A racing quadcopter carries its battery strapped under a flat aluminium deck. Something must stop the pack sliding and keep it off the screw heads.

From the middle of the deck, x lengthwise, in mm:
- The pack is 60 × 30, pulled up by a 20 mm strap at 40 N. The strap's slots begin at y = ±11.
- Screw heads with 5 mm washers hang 2.3 below the deck at (±29.5, ±13.5). The pack must not touch them.
- Six deck slots, 2 wide, run from x = 3 to 23.5 each way, at y = −6, 0 and 6. They must stay open.
- Outdoor use, hard landings on the pack. Ready to fly, the craft weighs about 240 g.
- 50 a year, with no tooling.

Grip and landings call for rubber, and outdoor use for EPDM. Self-adhesive sheet cut by laser needs no tool and no separate glue.

The sheet is 3 mm thick. That is only 0.7 mm more than the screw heads hang, which a hard landing uses up, so the heads are to go flush, as set out below. The outline is 60 × 21 mm: as long as the pack, and just narrow enough to pass between the strap slots, with 0.5 mm to spare on each side. Corners are rounded to 2.5 mm.

Six windows, 3 mm wide and 21.5 mm long, lie under the deck slots, from x = 2.5 to 24 each way, and leave 0.5 mm all round for sticking it on by hand. Windows only as long as the slots, 20.5 mm, would leave nothing at the ends, and a pad stuck on slightly off lengthwise would cover the slots' ends. The strips between them are also 3 mm wide. About 880 mm² of rubber remains. Under 40 N that is 0.045 MPa, and with a modulus near 3 MPa the pad gives about 0.05 mm, far less than even the 0.7 mm that hanging heads would leave.

Hard landings are another matter, and they rule out hanging heads. The pad yields 1 mm per 880 N, so ½ × 880 × 0.7² = 216 N mm, or 0.22 J, closes a gap of 0.7 mm. The pack, about 75 g of the craft's 240 g, stops on the ground; the 165 g above it bring that from a fall of about 0.13 m flat on the pack, and less is enough on a corner, right under a screw head. A lithium pack driven onto a steel head can be pierced and burn. So the deck's designer is asked, before the craft flies, to replace the four cap screws and their washers by countersunk M2 × 6 screws, flush in 90° countersinks 4.5 mm wide; the deck is 2.5 mm thick and their heads take 1.25 mm of it. The flight controller's M2 screws, at (±12.75, ±12.75), lie over the pack too, and must leave no steel below the deck either.

The pad can then give 1.5 mm, half its thickness, which takes ½ × 880 × 1.5² = 990 N mm, or 1 J: a flat fall of about 0.6 m. Beyond that, or on a corner, the pack may meet the deck, but no steel head stands out to pierce it.

CAD program (CadQuery, mm):

```python
"""Battery pad."""

import cadquery as cq

GRIP_L, GRIP_W, GRIP_T = 60, 21, 3  # the pack is strapped under the belly, on rubber that can give, as the deck's screws are to be flush
GRIP_CORNER_R, GRIP_WINDOW_W = 2.5, 3  # its windows lie under the long slots
SLOT_W, SLOT_PITCH = 2, 6
SLOT_FROM, SLOT_TO = 3, 23.5  # long slots, each way from the middle

result = (
    cq.Workplane("XY")
    .box(GRIP_L, GRIP_W, GRIP_T, centered=(True, True, False))
    .edges("|Z")
    .fillet(GRIP_CORNER_R)
    .cut(
        cq.Workplane("XY")
        .rarray(SLOT_FROM + SLOT_TO, SLOT_PITCH, 2, 3)
        .slot2D(SLOT_TO - SLOT_FROM + GRIP_WINDOW_W - SLOT_W, GRIP_WINDOW_W)  # as much room at the ends as at the sides
        .extrude(GRIP_T)
    )
)
```
